- Purpose: carry the bar that ends a robot's waist swing, and pass the blow into the turret's flange.
- Datum: waist axis and the flange's flat top face, which is machined outside R 300 and ends at R 345.
- Under the flange, four M12 threads of the turntable bearing are free on a 636 mm circle, at ±7.5° and ±22.5° from the dog's centreline.
- Stop bar: steel, 60 mm radially, 45 mm along its path, 110 mm long. Its middle is at R 390 and its lower end 74 mm below the flange's top face.
- A 10 mm switch pin points outward on the centreline to R 495, 20 mm above the flange.
- Worst load: 70 kN along the path, either way, at about R 412 and 55 mm below the top face. Rare, but nothing may shift.
- 300 a year.

The blow is 70 kN and acts about 100 mm outside the bolt circle, so the dog is pushed and twisted. I leave the shear to three 20 mm spring pins on the same 636 mm circle, at 0° and ±15°. The worst sees about 48 kN, against 140 kN in single shear. The four M12 screws only hold it down; tipping adds at most about 16 kN to an outer one.

The body is 40 mm S355 plate, flame-cut, since it is one thick flat outline. Its inner edge follows R 301.5, just clear of the step in the flange.

The bar stands in a 61 × 48.2 mm slot. The slot's R3.2 corners centre it and leave 1.6 mm on two sides for weld. They clear the bar's corners by only 0.06 mm, and a flame cut in 40 mm plate strays by half a millimetre or more. So the slot is flame-cut 2 mm small all round, then milled to size with a 6 mm cutter, half from each face. The nose beyond the slot is 19.5 mm thick, with a reamed hole 15 mm deep for the switch pin.

The model, in CadQuery:

```python
"""Stop dog. Four screws of the turntable hold it down, and three spring pins take the blow."""

import math
import cadquery as cq


def polar(radius, angle, centre=(0, 0)):
    return (centre[0] + radius * math.cos(math.radians(angle)), centre[1] + radius * math.sin(math.radians(angle)))


def bolt_circle(diameter, count, start=0, centre=(0, 0)):
    return [polar(diameter / 2, start + 360 * k / count, centre) for k in range(count)]


JIG_POINT = 118
M12_CLEAR = 13.5  # ISO 273
DRIVE_PIN = 20
OUTER_CIRCLE = 636
OUTER_BOLTS = bolt_circle(OUTER_CIRCLE, 24, 7.5)
DOG_BOLTS = OUTER_BOLTS[-2:] + OUTER_BOLTS[:2]
DOG_AT, DOG_T, DOG_PIN, DOG_RIM = (390, 0), 40, (60, 45), 20  # the pin: across and along its path
DOG_DOWELS, DOG_REACH = [polar(OUTER_CIRCLE / 2, angle) for angle in (-15, 0, 15)], DOG_AT[0] + DOG_PIN[0] / 2
STRIKER = 10
STRIKER_SEAT = 15
FLANGE_LAND = 600


def outline(circles):
    """The wire of a belt that runs anticlockwise round circles (x, y, radius); a hollow's radius is negative."""
    runs = []
    for (ax, ay, ra), (bx, by, rb) in zip(circles, circles[1:] + circles[:1]):
        out = math.degrees(math.atan2(by - ay, bx - ax) - math.acos((ra - rb) / math.hypot(bx - ax, by - ay)))
        runs.append((polar(ra, out, (ax, ay)), polar(rb, out, (bx, by))))
    belt = cq.Workplane("XY").moveTo(*runs[0][0])
    for (_, end), (onward, _) in zip(runs, runs[1:] + runs[:1]):
        belt = belt.lineTo(*end).tangentArcPoint(onward, relative=False)
    return belt.close()


across, along = DOG_PIN
dog = outline([
    (DOG_REACH, -along / 2 - 8, DOG_RIM),
    (DOG_REACH, along / 2 + 8, DOG_RIM),
    (*DOG_BOLTS[-1], 16),
    (0, 0, -FLANGE_LAND / 2 - 1.5),
    (*DOG_BOLTS[0], 16),
]).extrude(DOG_T)

pocket = (
    cq.Workplane("XY", origin=(*DOG_AT, 0))
    .box(across + 1, along + 3.2, DOG_T, centered=(True, True, False))
    .edges("|Z").fillet(3.2)  # its corners centre the pin
)
dog = dog.cut(pocket)

# turntable screws and spring pins
dog = dog.faces(">Z").workplane(origin=(0, 0, DOG_T)).pushPoints(DOG_BOLTS).hole(M12_CLEAR)
dog = dog.faces(">Z").workplane(origin=(0, 0, DOG_T)).pushPoints(DOG_DOWELS).hole(DRIVE_PIN)

# striker: a reamed hole, with the point of its pilot drill
pilot = (STRIKER - 0.2) / 2
point = pilot / math.tan(math.radians(JIG_POINT / 2))
striker = (
    cq.Workplane("XY", origin=(DOG_REACH + DOG_RIM, 0, DOG_T / 2))
    .polyline([(0, 0), (0, STRIKER / 2), (-STRIKER_SEAT, STRIKER / 2), (-STRIKER_SEAT, pilot), (-STRIKER_SEAT - point, 0)])
    .close()
    .revolve(360, (0, 0, 0), (1, 0, 0))
)

result = dog.cut(striker)
```
